An ROV's electronics and battery, 101.8 mm across, slide into a dry housing that must stand 0.8 MPa of sea water. It rests in two saddles made for a 110 mm cylinder. A plug closes each end, and the plugs' shoulders stand 297 mm apart. From its shoulder each plug is 105.3 mm across for 9.8 mm, then tapers over 2 mm to 103.9 mm, and ends at 26.5 mm. It has two O-rings of 3 mm cord in 4 mm grooves with a 99.2 mm root, beginning 13.5 and 19.5 mm from the shoulder. Three M3 countersunk screws lock each plug, 6 mm from its shoulder: one on top and one on each side, 10 degrees below level. 200 a year.

Outside pressure wants a round tube. In 6061 aluminium, turned only where the plugs seal, it stays simple: 110 mm outside, 103 mm inside, 297 mm long.

The bore opens to 104 mm for 28 mm at each end. With the 99.2 mm groove root this leaves 2.4 mm for a 3 mm cord, a squeeze of 20 percent. The wall there is 3 mm, the thinnest under pressure, at 0.8 × 55 / 3 = 15 MPa. Even as a long tube, the 3.5 mm wall would buckle only at about 2 × 69,000 / 0.89 × (3.5 / 106.5)³ = 5.5 MPa.

The first 10.3 mm are wider, at 105.4 mm. An O-ring in its groove measures 105.2 mm, so it passes the lock screws' holes untouched. A lead-in of about 20 degrees then squeezes it gently. The 2.3 mm wall at the mouth is wet on both sides and takes the countersinks.

CAD program (CadQuery, mm):

```python
"""Hull tube. Z runs along it and Y is up; the plugs' shoulders bear on its ends, at z = -122.5 and z = 174.5."""

from math import cos, radians, sin
import cadquery as cq

CLEAR = {2: 2.4, 2.5: 2.9, 3: 3.4, 4: 4.5, 8: 8.5}
HULL_D = 110
HULL_BORE = 103
SEAL_BORE = 104  # H8, for O-rings of 3 mm cord
SEAL_L = 28
MOUTH = (105.4, 10.3)  # wider than an O-ring in its groove, which so passes the lock screws' holes unharmed: diameter, length
TUBE_X = (-122.5, 174.5)
TUBE_CHAMFER = 0.5
LOCK_AT = 6
LOCK_ANGLES = (-10, 90, 190)  # one on top, and one on each side, 10 degrees below level
LOCK_SINK = 7  # for ISO 10642 M3


def polar(r, angle):
    return (r * cos(radians(angle)), r * sin(radians(angle)))


LOCK_X = (TUBE_X[0] + LOCK_AT, TUBE_X[1] - LOCK_AT)


def tube_mouth(x, way):
    """Mouth, 20 degree lead-in and seal bore at one end of the hull tube."""
    r, length = MOUTH[0] / 2, MOUTH[1]
    return [(radius, x + way * s) for radius, s in ((r + 0.4, 0), (r, 1), (r, length), (SEAL_BORE / 2, length + 2), (SEAL_BORE / 2, SEAL_L), (HULL_BORE / 2, SEAL_L + 2))]


def tube_rim(x, way):
    return [(HULL_D / 2 - TUBE_CHAMFER, x), (HULL_D / 2, x + way * TUBE_CHAMFER)]


x0, x1 = TUBE_X
tube = (
    cq.Workplane("XZ")
    .polyline(tube_mouth(x0, 1) + tube_mouth(x1, -1)[::-1] + tube_rim(x1, -1) + tube_rim(x0, 1)[::-1])
    .close()
    .revolve(360, (0, 0), (0, 1))
)

for a in LOCK_ANGLES:
    side = cq.Plane(origin=(*polar(HULL_D / 2, a), 0), xDir=(0, 0, 1), normal=(*polar(1, a), 0))
    tube = (
        tube.copyWorkplane(cq.Workplane(side))
        .pushPoints([(x, 0) for x in LOCK_X])
        .cskHole(CLEAR[3], LOCK_SINK, 90, depth=5)
    )

result = tube
```
